We need about 10.9 million of these a year: the sheets of a servo motor's stator, built from 12 separate tooth segments that close into a ring. All radii are from the motor's axis.

- Ring outside 56.08 ±0.015, gripped by an aluminium housing
- Bore 33, round an eight-pole rotor of 32
- Stack 38 long, the field alternating at up to 400 Hz
- Each tooth is wound on its own with 43 turns of 0.63 wire over 0.2 of insulation, before the ring is closed
- In the middle of each segment's back, insulator lugs 2 wide lie between radius 26.6 and 27.3; in one segment a 2 mm dowel reaches in to 26.75
- Neighbouring segments must locate each other radially

Peak torque is 3.05 N m, which puts 15 N on each tooth. The winding runs near 105 °C.

Stamping is the only sensible way to make this number. I use 0.5 mm M400-50A, coated with bonding varnish: 76 sheets make a stack. A 0.35 sheet would lose less at 400 Hz but needs 109.

The sides lie on the 15° lines. One has a tongue of R0.5 at radius 26.85, the other a groove 0.03 larger in radius, so segments slide together along the axis and locate each other.

The tooth is 4.2 wide, parallel, so every turn of a layer has the same length. The yoke is 3 mm deep beside the tooth and narrows to 2.16 at the joints, still just over half the tooth's width, as the tooth's flux divides there. The shoe is 7.2 wide and leaves 1.4 between neighbours at the bore. That is too narrow for easy winding, but each tooth is wound in the open.

The notch is 2.1 wide with its floor at 26.55, clear of the dowel and of the lugs. The lugs' inner corners are sharp, and would foul floor corners of R0.3, as the slots have, by 0.05. So the notch's are R0.1, which clears the lugs by 0.03. That leaves 2.03 of steel between the notch's corner and the slot's, where R0.3 would leave 2.11: for a short way the flux is 3% denser than in the tooth. Sharp corners also wear sooner on the punch, which must be reground before they reach R0.17, where the lugs would touch. The outer arc's ±0.015 calls for a carbide die.

The part in CadQuery (millimetres):

```python
"""Stator lamination."""

import math
import cadquery as cq

TEETH = 12
CORE_D = 56
CORE_BORE = 33
CORE_OVER = 0.08  # the housing is shrunk on; at 95 C it has lost 0.048 of this
SHEET_T = 0.5
TOOTH_W, YOKE_AT = 4.2, 25
SHOE_W, SHOE_ROOT, SHOE_TIP = 7.2, 17.4, 16.9
TONGUE_AT, TONGUE_R, TONGUE_PLAY = 26.85, 0.5, 0.03
NOTCH_W, NOTCH_AT = 2.1, 26.55  # in each segment's back, for the insulators' lugs and the housing's dowel
NOTCH_R = 0.1  # at the notch's floor, to clear the lugs' sharp corners
PUNCH_R = 0.3


def slope(degrees):
    return math.tan(math.radians(degrees))


HALF_PITCH = 180 / TEETH


def both_sides(half):
    return half + [(u, -v) for u, v in half[::-1]]


def make_lamination():
    half = [
        (CORE_D, CORE_D * slope(HALF_PITCH)),
        (YOKE_AT, YOKE_AT * slope(HALF_PITCH)),
        (YOKE_AT, TOOTH_W / 2),
        (SHOE_ROOT, TOOTH_W / 2),
        (SHOE_TIP, SHOE_W / 2),
        (CORE_BORE / 2 - 2, SHOE_W / 2),
    ]
    punched = cq.selectors.BoxSelector(
        (SHOE_TIP - 0.1, -SHOE_W / 2 - 0.1, 0),
        (YOKE_AT + 0.1, SHOE_W / 2 + 0.1, SHEET_T),
    )
    ring = cq.Workplane("XY").circle((CORE_D + CORE_OVER) / 2).circle(CORE_BORE / 2).extrude(SHEET_T)
    tongue = (
        cq.Workplane("XY")
        .center(TONGUE_AT, 0)
        .circle(TONGUE_R)
        .extrude(SHEET_T)
        .rotate((0, 0, 0), (0, 0, 1), HALF_PITCH)
    )
    groove = (
        cq.Workplane("XY")
        .center(TONGUE_AT, 0)
        .circle(TONGUE_R + TONGUE_PLAY)
        .extrude(SHEET_T)
        .rotate((0, 0, 0), (0, 0, 1), -HALF_PITCH)
    )
    notch = (
        cq.Workplane("XY", origin=(NOTCH_AT, 0, 0))
        .box(CORE_D - NOTCH_AT, NOTCH_W, SHEET_T, centered=(False, True, False))
        .edges("|Z and <X")
        .fillet(NOTCH_R)
    )
    return (
        cq.Workplane("XY")
        .polyline(both_sides(half))
        .close()
        .extrude(SHEET_T)
        .edges("|Z")
        .edges(punched)
        .fillet(PUNCH_R)
        .intersect(ring)
        .union(tongue)
        .cut(groove)
        .cut(notch)
    )


result = make_lamination()
```
